- Carries the stop screw that ends a slide table's return stroke.
- Datum: the housing's flat rear face, its centre plane and its base.
- Fixing: four M4 threads, 6.1 deep, on the centre plane and 20 to the right, each at 4.5 and 12.5 up. M4 x 12 screws.
- Stop screw: M8 x 1, square to the face, on the centre plane, 23.5 up, with a lock nut 11 across flats behind.
- The table strikes it rearward with up to 480 N.
- Stay within 25 mm each side of centre, above the base and below 30.
- Quantity: 3,000 a year. Indoor machine, dry.

Four threads low down and one stop high up give an L: a foot across all four screws, 17.2 mm high, and a post 14.5 mm wide on the centre plane, rising to 29.5. A 4 mm radius joins them.

The blow bends the bracket most at the upper screws: 480 N x 11 mm = 5.3 N m. Counting only the post's width there, less the screw hole and head slot, that is about 34 MPa. It also pries the bracket off its face. About the lower edge that is 480 x 23.2 mm = 11 N m. Even if the centre pair takes it all, the upper screw sees about 800 N, well under the 2,600 N of preload that 2.1 N m gives.

So 6061-T6 is ample, and 11 mm of thickness is there for the stop's thread. Two slots, 4 mm deep, sink the heads. They come within 0.45 mm of the lower edge, a thin lip but not a loaded one. It is milled from flat bar, all from the outer face, and anodised.

The model, in FreeCAD:

```python
"""Rear bracket. Its seat lies on y = 0."""

import FreeCAD as App
import Part
from FreeCAD import Vector

WIDTH = 50
FLANK = WIDTH / 2
LEAD_IN = 0.3  # chamfer at the outer mouth of the stop screw's hole
CLEAR = {2: 2.4, 4: 4.5}  # clearance holes
HEAD_ROOM = 7.5  # counterbores for M4 heads
REAR_HOLES = [(x, z) for x in (0, 20) for z in (4.5, 12.5)]  # M4
BEVEL = 1.5  # chamfer of the outline's upper corners, and radius of its lower ones
BRACKET_T, BRACKET_TOP, BRACKET_SINK = 11, 29.5, 4
STOP_Z = 23.5  # of the stop screw: at any angle its nut's corners stay below 30
REAR_BRACKET_UNDER, REAR_BRACKET_KNEE, REAR_BRACKET_FILLET = 0.3, 17.5, 4
REAR_POST = (-6.5, 8)
STOP_D = 8
BACK = Vector(0, -1, 0)


def rear_bracket_outline():
    left, right = REAR_POST
    under, knee = REAR_BRACKET_UNDER, REAR_BRACKET_KNEE
    return [(left, under), (FLANK, under), (FLANK, knee - BEVEL), (FLANK - BEVEL, knee), (right, knee), (right, BRACKET_TOP - BEVEL),
            (right - BEVEL, BRACKET_TOP), (left + BEVEL, BRACKET_TOP), (left, BRACKET_TOP - BEVEL)]


def edges_at(shape, x, z):
    """The edges that run from front to back at (x, z)."""
    middle = Vector(x, -BRACKET_T / 2, z)
    return [e for e in shape.Edges if e.CenterOfMass.distanceToPoint(middle) < 1e-3]


def slot(x, low, high, y, depth):
    """An upright slot of HEAD_ROOM's width between two centres, from y rearward."""
    r = HEAD_ROOM / 2
    a, b = Vector(x + r, y, low), Vector(x + r, y, high)
    c, d = Vector(x - r, y, high), Vector(x - r, y, low)
    wire = Part.Wire([
        Part.LineSegment(a, b).toShape(),
        Part.Arc(b, Vector(x, y, high + r), c).toShape(),
        Part.LineSegment(c, d).toShape(),
        Part.Arc(d, Vector(x, y, low - r), a).toShape(),
    ])
    return Part.Face(wire).extrude(BACK * depth)


points = [Vector(x, 0, z) for x, z in rear_bracket_outline()]
bracket = Part.Face(Part.makePolygon(points + points[:1])).extrude(BACK * BRACKET_T)
bracket = bracket.makeFillet(REAR_BRACKET_FILLET, edges_at(bracket, REAR_POST[1], REAR_BRACKET_KNEE))
bracket = bracket.makeFillet(BEVEL, edges_at(bracket, REAR_POST[0], REAR_BRACKET_UNDER)
                             + edges_at(bracket, FLANK, REAR_BRACKET_UNDER))

bracket = bracket.cut(Part.makeCylinder(STOP_D / 2, BRACKET_T, Vector(0, 0, STOP_Z), BACK))
bracket = bracket.cut(Part.makeCone(STOP_D / 2, STOP_D / 2 + LEAD_IN, LEAD_IN,
                                    Vector(0, LEAD_IN - BRACKET_T, STOP_Z), BACK))

for (x, low), (_, high) in (REAR_HOLES[:2], REAR_HOLES[2:]):
    bracket = bracket.cut(slot(x, low, high, BRACKET_SINK - BRACKET_T, BRACKET_SINK))

for x, z in REAR_HOLES:
    bracket = bracket.cut(Part.makeCylinder(CLEAR[4] / 2, BRACKET_T, Vector(x, 0, z), BACK))

result = bracket
Part.show(result)
```
